Customers screw their own grippers under a picking robot, and vacuum has to reach them through the same joint. This part is that joint.

- Below: a tool face to ISO 9409-1-50-4-M6, that is, a 31.5 mm pilot recess, four M6 threads on a 50 mm circle and a 6 mm dowel hole on the same circle.
- Above: a platform plate 7.94 mm thick, with a 16.02 mm hole on the tool's axis and a 5.5 mm hole 25 mm to either side.
- An air hose comes from above, on a union with a G1/8 thread 6 mm long.
- Load: gripper and carton, 4.5 kg together, at 4 g in any direction in the stroke's plane. The tool must not turn.
- Vacuum 0.7 bar below the room; dry hall.
- 60 robots a year, one each.

Putting the air way on the tool's axis saves a second hose connection at every gripper change. So the flange has a hollow stem, 16 mm across, that passes up through the plate. A thin M16 x 1.5 nut pulls it tight, and the union screws into its top.

I turn it from 6061 bar, 63 mm across and 10 mm thick, cutting tool face and stem true to each other, then drill the pattern. The stem's lowest 4.5 mm stay plain and centre the flange in the plate. A relief groove follows, so that the thread starts just inside the plate and the nut can close.

At the groove the wall is 2.5 mm round an 8.8 mm bore. That is 89 mm², and 4.5 kg at 4 g, 177 N, pulls it with 2 MPa. Sideways it is worse: with the load's centre taken 100 mm below the groove, 177 N bends the joint with 17.7 N m. The groove's section modulus is 215 mm³, so the stem alone would see 82 MPa, to and fro at every pick, which is too much for a notched aluminium stem. The nut must therefore keep flange and plate shut. That takes about 4 kN, reckoning only the 32 mm circle that the nut presses. Tighten it to 30 N m: this gives some 9.4 kN and 106 MPa in the groove, where 6061-T6 yields at 240. Two M5 screws from above, 25 mm off the axis, stop the flange from turning.

The model, in build123d:

```python
"""Tool flange. The tool face is z = 0; the hollow stem carries the vacuum."""

import math
from build123d import *

LEAD_IN = 0.5
TIGHT = 0.02  # the dowel is pressed in, so its hole is this much under size
RELIEF_L = 3
FLANGE_D, FLANGE_T, TOOL_CIRCLE, TOOL_PILOT, TOOL_PILOT_DEEP, TOOL_DOWEL = 63, 10, 50, 31.5, 5, 6
STEM_D = 16
STEM_L = 18
STEM_BORE = 8.8
STEM_PILOT_L, STEM_RELIEF_D = 4.5, 13.8
G18 = 9.73
G18_DEEP = 8


def polar(radius, angle):
    return Vector(radius * math.cos(math.radians(angle)), radius * math.sin(math.radians(angle)))


def circle_of(diameter, angles, centre=(0, 0)):
    """Points on a bolt circle."""
    return [(centre[0] + p.X, centre[1] + p.Y) for p in (polar(diameter / 2, a) for a in angles)]


CORNERS = (45, 135, 225, 315)
FLANGE_SCREWS, TOOL_DOWEL_AT = circle_of(TOOL_CIRCLE, (0, 180)), circle_of(TOOL_CIRCLE, (270,))
TOOL_SCREWS = circle_of(TOOL_CIRCLE, CORNERS)


def rod(d, z0, z1, mode=Mode.ADD):
    with Locations((0, 0, (z0 + z1) / 2)):
        Cylinder(d / 2, abs(z1 - z0), mode=mode)


def bore(d, z0, z1):
    rod(d, z0, z1, Mode.SUBTRACT)


def on(points, z=0, turn=Rot()):
    return Locations(*[Pos(x, y, z) * turn for x, y in points])


def rims(piece, d, *heights):
    """The round edges of that diameter at those heights."""
    return [e for e in piece.edges().filter_by(GeomType.CIRCLE) if abs(2 * e.radius - d) < 1e-3 and any(abs(e.arc_center.Z - z) < 1e-3 for z in heights)]


top = FLANGE_T + STEM_L
with BuildPart() as flange:
    rod(FLANGE_D, 0, FLANGE_T)
    rod(STEM_D, FLANGE_T, top)
    chamfer(rims(flange, STEM_D, top), 1)
    with Locations((0, 0, FLANGE_T + STEM_PILOT_L)):
        bore(STEM_D, 0, RELIEF_L)
        rod(STEM_RELIEF_D, 0, RELIEF_L)
    bore(TOOL_PILOT, 0, TOOL_PILOT_DEEP)
    chamfer(rims(flange, TOOL_PILOT, 0) + rims(flange, FLANGE_D, 0), LEAD_IN)
    bore(STEM_BORE, 0, top)
    bore(G18, top - G18_DEEP, top)
    with on(TOOL_SCREWS):
        bore(6, 0, FLANGE_T)
    with on(TOOL_DOWEL_AT):
        bore(TOOL_DOWEL - TIGHT, 0, FLANGE_T)
    with on(FLANGE_SCREWS):
        bore(5, 0, FLANGE_T)

result = flange.part
```
